- Carries and wags a toy dog's tail, about 20 degrees each way about an upright axis. Heights are from the top of the frame's deck, at its sides.
- Lower bearing: a ⌀3.2 hole in the deck, which draft thins from 1.3 mm at the sides to 1.0 mm at the hole. Upper bearing: a ⌀4.6 hole in a 0.8 mm shell, about 20 mm up. Deck and shell are both split through the axis and close round the part.
- Drive: a wire eye, ⌀4.8 inside and 1.5 mm thick, centred 4.2 mm up. It moves 4.2 mm each way, fore and aft, and is fitted from above after the frame is closed.
- Tail core: a coil spring, 0.8 mm wire, ⌀3.3 inside, ⌀4.9 outside, open-wound between closed ends. Its line leaves the axis 23.8 mm up, 42 degrees off upright, away from the drive; the spring begins 3 mm along it.
- 3 mN m of drag; 50 N sideways on the spring's lowest coils.
- 300,000 a year.

A stroke of 4.2 mm on an 11 mm arm gives asin(4.2 / 11) = 22 degrees, a little over the need, because play takes some away.

Both bearings close round the part, so it can have a ⌀5 foot under the deck and a ⌀4.4 body above it. The ⌀3 neck between them cannot lift out, and no clip is needed.

The arm ends in a ⌀4.4 peg, 2.4 mm high, for the wire's eye. A pilot hole through the peg takes a washer-head screw from above, which keeps the eye on.

The body bends most just above the shell. With 50 N acting about 7.3 mm higher, on the spigot, ⌀4.4 sees 50 × 7.3 / 8.36 = 44 MPa, which acetal bears. Acetal also runs well in both holes.

A 5 mm spigot, 0.09 mm tight in the spring, has two small barbs that catch between the coils. The part is moulded, with the mould split through axis and arm; only the pilot hole needs a side core.

CAD program (CadQuery, mm):

```python
"""Tail pivot. Built on its axis, with the arm along x. The brief's heights start at z = 69.2, the deck's top."""

import cadquery as cq

PILOT_D = 1.8
RIB = 1.3
DECK = 69.2
TAIL_ARM, TAIL_EYE_Z, TAIL_D, TAIL_JOURNAL_D, TAIL_KNEE_Z, TAIL_SLANT = 11, 73.4, 4.4, 3, 93, 42
PEG_D = 4.4
PEG_HIGH = 2.4
PEG_TOP = TAIL_EYE_Z + PEG_HIGH / 2
TAIL_SPIGOT, TAIL_BARB, TAIL_BARBS = 5, 0.15, (2.4, 4)  # its barbs stand between the coils
TAIL_SPRING, TAIL_SPRING_FROM = dict(wire=0.8, outer=4.9), 3

knee, arm_top = (0, 0, TAIL_KNEE_Z), PEG_TOP - PEG_HIGH
bore = TAIL_SPRING["outer"] - 2 * TAIL_SPRING["wire"]

# The upright post, with its journal and the collar below the deck
post = (
    cq.Workplane("XY", origin=(0, 0, DECK - RIB - 1.2))
    .circle(TAIL_JOURNAL_D / 2 + 1)
    .extrude(1.1)
    .faces(">Z")
    .workplane()
    .circle(TAIL_JOURNAL_D / 2)
    .extrude(RIB + 0.1)
    .faces(">Z")
    .workplane()
    .circle(TAIL_D / 2)
    .extrude(TAIL_KNEE_Z - DECK)
)

# The arm and its peg, with the pilot hole
arm_bottom = DECK + 0.1
arm = (
    cq.Workplane("XY", origin=(0, 0, arm_bottom))
    .moveTo(TAIL_ARM / 2, 0)
    .rect(TAIL_ARM, 4)
    .extrude(arm_top - arm_bottom)
    .moveTo(TAIL_ARM, 0)
    .circle((PEG_D + 1.5) / 2)
    .extrude(arm_top - arm_bottom)
    .moveTo(TAIL_ARM, 0)
    .circle(PEG_D / 2)
    .extrude(PEG_TOP - arm_bottom)
    .faces(">Z")
    .workplane(centerOption="CenterOfMass")
    .hole(PILOT_D)
)

# The spring's seat and barbed spigot, built upright and then leaned over at the knee
spigot = (
    cq.Workplane("XY")
    .circle((TAIL_D - 0.1) / 2)
    .extrude(TAIL_SPRING_FROM)
    .faces(">Z")
    .workplane()
    .circle((bore + 0.09) / 2)
    .extrude(TAIL_SPIGOT)
)
for along in TAIL_BARBS:
    barb = cq.Solid.makeCone(bore / 2 + TAIL_BARB, bore / 2, 0.6, cq.Vector(0, 0, TAIL_SPRING_FROM + along))
    spigot = spigot.union(cq.Workplane(obj=barb))
spigot = spigot.rotate((0, 0, 0), (0, 1, 0), -TAIL_SLANT).translate(knee)

result = (
    post.union(arm)
    .union(cq.Workplane("XY", origin=knee).sphere(TAIL_D / 2 + 0.2))
    .union(spigot)
)
```
